Keep rain and spray out of a screwed service hatch in a boat's aft deck. The hatch is opened a few times a year.

- Deck opening: 1,000 x 500 mm, corners 12 mm.
- The hatch is a flat plate, 1,052 x 552 mm, centred on the opening.
- 18 M6 screws stand on a rectangle of 1,026 x 526 mm round the same centre, in six equal pitches along each long side and three along each short side.
- The screws go into tapped holes in a 10 mm frame welded under the deck, and are set in thread lock.
- Screwed down, the hatch lies 2 mm above the deck.
- The screws pass through the joint, so water must not creep along them.
- Sun, salt water, and people stepping on the hatch.
- One per boat, 40 boats a year.

A thin plate between screws 171 to 175 mm apart won't press evenly on a hard gasket, so the seal is soft closed-cell sponge. It is 3 mm thick, and the 2 mm gap squeezes it by a third. Nothing solid sets that gap, and a screw pulled tight would crush the sponge round it and bow the hatch between screws. So each screw is turned down only until the gap beside it measures 2 mm, and the thread lock holds it there.

It is cut from sheet as one closed frame. Strips would be cheaper in material but would leave four corner joints to leak. The frame fills the whole land between opening and hatch edge, 26 mm wide.

The eighteen holes are 6.6 mm and lie in the middle of that land. That leaves 9.7 mm of sponge on each side of every screw, so water from the hatch's edge has to cross a sealed band before it reaches a screw, and another before it reaches the opening. Water can also get in under a screw's head and run down its hole, past the sponge. Only the thread lock stops it there, so the threads are cleaned and get fresh thread lock each time the hatch is shut. The outside corners follow the hatch with a 13 mm radius.

The part in CadQuery (millimetres):

```python
"""Jet hatch seal, drawn where it lies in the boat: the opening's centre is at x = 0, y = 6300, and the deck's upper face at z = 1295."""

import cadquery as cq

DECK_T = 3
MAIN_DECK = 1292
DECK_TOP = MAIN_DECK + DECK_T
JET_HATCH = (1000, 500)
JET_HATCH_Y = 6300
JET_LAP = 26
JET_PITCHES = (6, 3)
JET_SEAL_T = 3


def holes(places, d):
    """Round holes through the seal, as a tool to cut with."""
    return cq.Workplane("XY", origin=(0, 0, z)).pushPoints(places).circle(d / 2).extrude(t)


def screws_round(size, y, pitches):
    """Evenly along the four sides of a rectangle whose middle is at y."""
    xs, ys = ([length * (k / count - 0.5) for k in range(count + 1)] for length, count in zip(size, pitches))
    return [(dx, y + dy) for dx in xs for dy in ys if dx in (xs[0], xs[-1]) or dy in (ys[0], ys[-1])]


def grown(size, by):
    return [length + by for length in size]


JET_SCREWS = screws_round(grown(JET_HATCH, JET_LAP), JET_HATCH_Y, JET_PITCHES)
z = DECK_TOP
t = JET_SEAL_T
hole = 6.6

middle = cq.Workplane("XY", origin=(0, JET_HATCH_Y, z))
opening = middle.rect(*JET_HATCH).extrude(t).edges("|Z").fillet(12)

plate = (
    middle.rect(*grown(JET_HATCH, 2 * JET_LAP))
    .extrude(t)
    .edges("|Z")
    .fillet(JET_LAP / 2)
    .cut(opening)
    .cut(holes(JET_SCREWS, hole))
)

result = plate
```
